Link neighbouring cells in a 76.8 V traction battery.

- The cells' aluminium posts are 18 mm in diameter, with level tops, 57 mm apart.
- Cells swell with age, so two posts may move apart by up to 1 mm. The link must not strain them.
- Current reaches 400 A at most and averages about 55 A.
- The joint to each post is laser-welded from above and has to be easy to place.
- The next link in line is centred 114 mm away, and the one beside it 57 mm away. The lid is 49.5 mm above the posts.
- 1,150 links a year.

Aluminium posts weld best to aluminium, and nearly pure 1050 conducts well and folds easily. A strip 40 x 3 mm has 120 mm² of section. The current's path is about 82 mm long, so the link has some 19 microohms and makes 3.1 W at 400 A.

A flat strip this stiff would pull on the posts when the cells swell. So the middle is folded up into a hump, 30 mm wide at its foot and 26 mm high overall, whose legs can spread. It stays 23.5 mm below the lid.

A solid hump would still be too stiff. Half-hard 1050 of this section bends for good at about 9.5 N m, and the crest stands 23 mm above the flat ends. So a solid hump would yield before the posts are 1 mm further apart, and pull on them with 2 x 9.5 N m / 23 mm, some 0.8 kN. The strip is therefore ten layers of 0.3 mm, loose over the middle 38 mm and welded into one at the flat ends. They bend a hundred times more easily, and 1 mm takes about 18 N. The layers touch; the model parts them with slits of 0.01 mm.

Each flat end reaches 16 mm past its post's centre and has a 10 mm hole there. The hole shows the post below, and the weld runs round it. At 89 mm long the link leaves 25 mm to the next in line, and 17 mm to the one beside it.

The links are laser-cut and folded, with the crest last. A press tool isn't needed for 1,150 pieces. The layers are folded as one stack; their ends are then welded, trimmed and drilled.

The model, in build123d:

```python
"""Busbar."""

import math
from build123d import *

CELL = (174, 54, 200)
PACK_PAD_GAP = 3
CELL_PITCH = CELL[1] + PACK_PAD_GAP
BUSBAR_W, BUSBAR_T, BUSBAR_END, WELD_HOLE, HUMP_W, HUMP_ANGLE = 40, 3, 16, 10, 30, 60  # the hump lets two posts move apart
LAYERS, LOOSE_L, SLIT = 10, 38, 0.01  # the layers are loose over this length, and welded into one beyond it; they touch, and the slits only part them in the model


def tan(degrees):
    return math.tan(math.radians(degrees))


Z = Vector(0, 0, 1)


def outline(points, plane=Plane.XY, radii=None):
    """A closed outline on a plane; radii: {index of a corner: its radius}."""
    with BuildSketch(plane) as sketch:
        with BuildLine():
            Polyline(*points, close=True)
        make_face()
        for k, radius in (radii or {}).items():
            fillet(sketch.vertices().sort_by_distance((*points[k], 0))[0], radius)
    return sketch.sketch


def strip(points, t, plane=Plane.XY):
    """The section of a folded strip whose metal lies to the left of the points."""
    path = [Vector(*p) for p in points]
    ways = [(b - a).normalized() for a, b in zip(path, path[1:])]
    lefts = [Z.cross(w) for w in ways]
    other = [p + (m + n) * (t / (1 + m.dot(n))) for p, m, n in zip(path, lefts[:1] + lefts, lefts + lefts[-1:])]
    radii = {}
    for k in range(1, len(path) - 1):
        radii[k], radii[-1 - k] = (2 * t, t) if ways[k - 1].cross(ways[k]).Z > 0 else (t, 2 * t)
    return outline([(p.X, p.Y) for p in path + other[::-1]], plane, radii)


def humped_bar(end):
    """A bar along x with a hump at the origin, from a cell's post at -x to the given end."""
    start, high = -CELL_PITCH / 2 - BUSBAR_END, HUMP_W / 2 * tan(HUMP_ANGLE)
    extrude(strip([(start, 0), (-HUMP_W / 2, 0), (0, high), (HUMP_W / 2, 0), (end, 0)], BUSBAR_T, Plane.XZ), amount=BUSBAR_W / 2, both=True)
    with Locations((-CELL_PITCH / 2, 0, BUSBAR_T)):
        Hole(WELD_HOLE / 2, BUSBAR_T)  # the weld runs round this hole


def under_layer(high):
    """The section under a layer that starts so high in the strip; its bends share their centres with the strip's."""
    end, foot = LOOSE_L / 2, HUMP_W / 2 + high * tan(HUMP_ANGLE / 2)
    crest = HUMP_W / 2 * tan(HUMP_ANGLE) + high / math.cos(math.radians(HUMP_ANGLE))
    points = [(-end, -1), (end, -1), (end, high), (foot, high), (0, crest), (-foot, high), (-end, high)]
    return outline(points, radii={3: 2 * BUSBAR_T - high, 4: BUSBAR_T + high, 5: 2 * BUSBAR_T - high})


def part_layers():
    """Slits the hump into its loose layers."""
    for k in range(1, LAYERS):
        high = k * BUSBAR_T / LAYERS
        with BuildSketch(Plane.XZ) as slit:
            add(under_layer(high + SLIT / 2))
            add(under_layer(high - SLIT / 2), mode=Mode.SUBTRACT)
        extrude(slit.sketch, amount=BUSBAR_W, both=True, mode=Mode.SUBTRACT)


with BuildPart() as bar:
    humped_bar(CELL_PITCH / 2 + BUSBAR_END)
    part_layers()
    with Locations((CELL_PITCH / 2, 0, BUSBAR_T)):
        Hole(WELD_HOLE / 2, BUSBAR_T)

result = bar.part
```
